At five places on a robot arm a coupling ring, 113.6 mm outside and 10.6 mm wide, carries radial screws and ends at a seam. Beyond the seam the next part has the same diameter for 1.4 mm, then steps up to 116 mm; at three of the places it turns, and there a running gap takes the first 0.4 mm of the 1.4. At the coupling ring's other end its own part steps up to 116 mm too. A PTFE strip 0.5 mm thick already covers the screws and laps 1.2 mm over the seam, but stops 1.2 mm short of the coupling ring's other end. Design the cover that keeps the strip in place and dust and splashes out, to IP54, and that comes off for service. It goes on after the screws, over the part just joined, which may have a side port. 20,000 a year.

A closed ring has no joint to leak, and rubber can be stretched over the housing and slid back onto its seat. I choose NBR, pressed in a shut mould.

The ring is 11.8 mm wide, the coupling's 10.6 and the strip's 1.2 mm lap. Its band is 1.5 mm thick and 114.4 mm inside, 0.2 mm under the strip, so it grips lightly where the other part may turn beneath.

The seal is a bead 1.2 mm wide at the end where bare metal shows. It is moulded 112.1 mm inside for a 113.6 mm seat, so it is stretched by 1.3% and stays tight on the still part. Its pull also tilts the free edge down onto the strip at the seam.

As moulded it measures 117.4 mm outside. Stretched on, its bead end stands about 1.4 mm proud of the housing, with no screw head or gap in reach.

The model, in build123d:

```python
"""Large flat ring."""

import math
from collections import namedtuple
from build123d import *

EDGE = 0.3
Coupling = namedtuple("Coupling", "name d spigot width screws screw_z thread length")
LARGE_COUPLING = Coupling("Large", d=116, spigot=106, width=10.6, screws=10, screw_z=5.3, thread=4, length=10)
LAP = 1.2
SLIDE_RING_T = 0.5
FLAT_RING_T, FLAT_RING_GRIP = 1.5, 0.1  # drawn as moulded, so far into the slide ring
FLAT_RING_BEAD, STRETCH = 1.2, 0.75  # its bead is stretched onto the metal by so much a side, seals there, and tilts the free edge onto the slide ring
RING_STEP = 1.2
Arc = namedtuple("Arc", "r z radius")


def corners(section):
    """A half section's points, with each (radius, height, chamfer) opened into two."""
    out = []
    for before, here, after in zip(section[-1:] + section[:-1], section, section[1:] + section[:1]):
        if len(here) == 2 or isinstance(here, Arc):
            out.append(here)
            continue
        for other in (before, after):
            share = here[2] / math.dist(here[:2], other[:2])
            out.append((here[0] + (other[0] - here[0]) * share, here[1] + (other[1] - here[1]) * share))
    return out


def turned(section, mode=Mode.ADD, at=Location()):
    """Revolves a half section about the z axis of at."""
    points, frame = corners(section), Plane(at)
    with BuildSketch(Plane(frame.origin, x_dir=frame.x_dir, z_dir=-frame.y_dir)) as half:
        with BuildLine():
            for a, b in zip(points[-1:] + points[:-1], points):
                if isinstance(b, Arc):
                    RadiusArc(a[:2], b[:2], b.radius)
                else:
                    Line(a[:2], b)
        make_face()
    revolve(half.sketch, Axis(frame.origin, frame.z_dir), mode=mode)


def ring_radius(c):
    return c.d / 2 - RING_STEP


def slide_width(c):
    return round(LAP + c.width - FLAT_RING_BEAD, 1)


def flat_ring_section(c):
    bore, bead, width = ring_radius(c) + SLIDE_RING_T - FLAT_RING_GRIP, ring_radius(c) - STRETCH, LAP + c.width
    return [(bore, 0), (bore + FLAT_RING_T, 0), (bore + FLAT_RING_T, width), (bead, width, EDGE), (bead, slide_width(c), EDGE), (bore, slide_width(c))]


c = LARGE_COUPLING

with BuildPart() as ring:
    turned(flat_ring_section(c))

result = ring.part
```
